- Two forks of a universal joint turn on this centre piece; four separate journal pins are fixed into it.
- Datum: the joint's centre, where both pin axes cross at 90° in one plane.
- Journal pins: hardened steel, 8 mm across, with an M5 stud at the inner end. They end 17 mm from the centre, and the stud's tip is 3 mm from it.
- Each fork has two bushes whose 15 mm flanges face each other 23 mm apart. They take end thrust.
- Sizes of forks, flanges and cross together scatter by 0.13 mm, and the joint must never bind.
- Torque: 34 Nm peak, reversing, so about 1.2 kN on each journal.
- No oil or grease.
- 120 a year.

With the forks' ears closed round their bushes, a one-piece cross could not be put in. The body therefore goes in bare and the pins are screwed in from outside. It is a milled block of titanium grade 2, light and rustproof.

The block is 22.8 mm over its faces. That leaves 0.2 mm between the bush flanges, more than the 0.13 mm scatter, so it stays free.

An M5 thread neither centres a journal well nor likes side load. Each face therefore has an 8 mm seat, 2 mm deep, which takes the pin's full diameter; the thread pulls it home and must hold it there. At 1.2 kN the seat bears about 1,200 / (8 × 2) = 75 MPa on average. The load acts midway along the bush, 14.25 mm from the centre, which is 3.85 mm beyond the seat's middle, and so tips the pin with 1.2 × 3.85 = 4.6 Nm. The shallow seat can't take that; the pin's shoulder, clamped on the seat's floor, does. On a ring of 7.4 mm outside and 5 mm inside (23.4 mm², section modulus 31.5 mm³) it stays closed all round from 4,620 × 23.4 / 31.5 = 3,400 N. Each pin is therefore tightened to 4 kN, about 0.2 × 5 × 4 = 4 Nm, with thread locker. The body is 13 mm thick, leaving 2.5 mm of metal beside each seat. The four tapping holes meet in the middle. The corners are cut off by 4 mm.

CAD program (FreeCAD, mm):

```python
"""Joint cross."""

import FreeCAD as App
import Part
from FreeCAD import Vector

YOKE_GAP = 25
SPIDER_T = 13
SPIDER_CORNER = 4
JOURNAL_D = 8
JOURNAL_SEAT = 2
SPIDER_END_PLAY = 0.2  # of the cross between two bushes' flanges; gap, cross and flanges together scatter by 0.13
BUSH_FLANGE_T = 1
SPIDER = YOKE_GAP - 2 * BUSH_FLANGE_T - SPIDER_END_PLAY

# square with chamfered corners
h = SPIDER / 2
c = h - SPIDER_CORNER
corners = [(h, -c), (h, c), (c, h), (-c, h), (-h, c), (-h, -c), (-c, -h), (c, -h)]
points = [Vector(x, y, -SPIDER_T / 2) for x, y in corners]
square = Part.Face(Part.makePolygon(points + points[:1]))
cross = square.extrude(Vector(0, 0, SPIDER_T))

# journal seats in the four end faces
for normal in (Vector(1, 0, 0), Vector(0, 1, 0), Vector(-1, 0, 0), Vector(0, -1, 0)):
    cross = cross.cut(Part.makeCylinder(JOURNAL_D / 2, JOURNAL_SEAT, normal * h, normal * -1))

# bores from opposite faces meet in the middle
for axis in (Vector(1, 0, 0), Vector(0, 1, 0)):
    cross = cross.cut(Part.makeCylinder(5 / 2, SPIDER, axis * -h, axis))

result = cross
Part.show(result)
```
